- Need: 60,000 a year, one for each folding propeller blade.
- Job: the bearing between the blade's root and its hinge pin. It stays fixed in the root and turns with it.
- Pin: hardened steel, 5.96 mm.
- Root: glass-filled nylon, 8 mm thick and about 20 mm wide at the pin. Datum: the root's mid-plane.
- Friction washers with a 6.2 mm bore press on both faces of the root, at ±4 mm. They must bear on the nylon.
- Load: 1.9 kN sideways at full speed. It turns only when the blade is folded by hand.
- Rain and spray; no lubrication in service.

Brass runs on hardened steel without grease and doesn't rust, and the slow, rare folding asks no more of it. The bush is turned from C360 tube and knurled outside, and the root is moulded round it, so that the nylon locks into the knurl.

The bore is 6 mm, 0.04 mm over the pin. The wall is 1 mm, for 8 mm outside. That spreads the pull on the nylon over 8 x 7.6 mm, or 1,900 / 61 = 31 MPa, where a bare pin would press with 40. A thicker wall would lower it further but take nylon from the 20 mm wide root, which has to carry the same pull.

The length is 7.6 mm, so each end stays 0.2 mm below the root's face and the washers press on nylon alone. The edges have 0.2 mm chamfers, which lead the pin in and give the mould an edge to close on.

The part in CadQuery (millimetres):

```python
"""Root bush. It stands on z = 0; the root's mid-plane is at z = 3.8. The knurl is not drawn."""

import cadquery as cq

ROOT_T = 8
PIN_D = 6
BUSH_D = 8

BUSH_H, BUSH_EDGE = ROOT_T - 0.4, 0.2

result = (
    cq.Workplane("XY")
    .circle(BUSH_D / 2)
    .circle(PIN_D / 2)
    .extrude(BUSH_H)
    .faces("<Z or >Z")
    .edges()
    .chamfer(BUSH_EDGE)
)
```
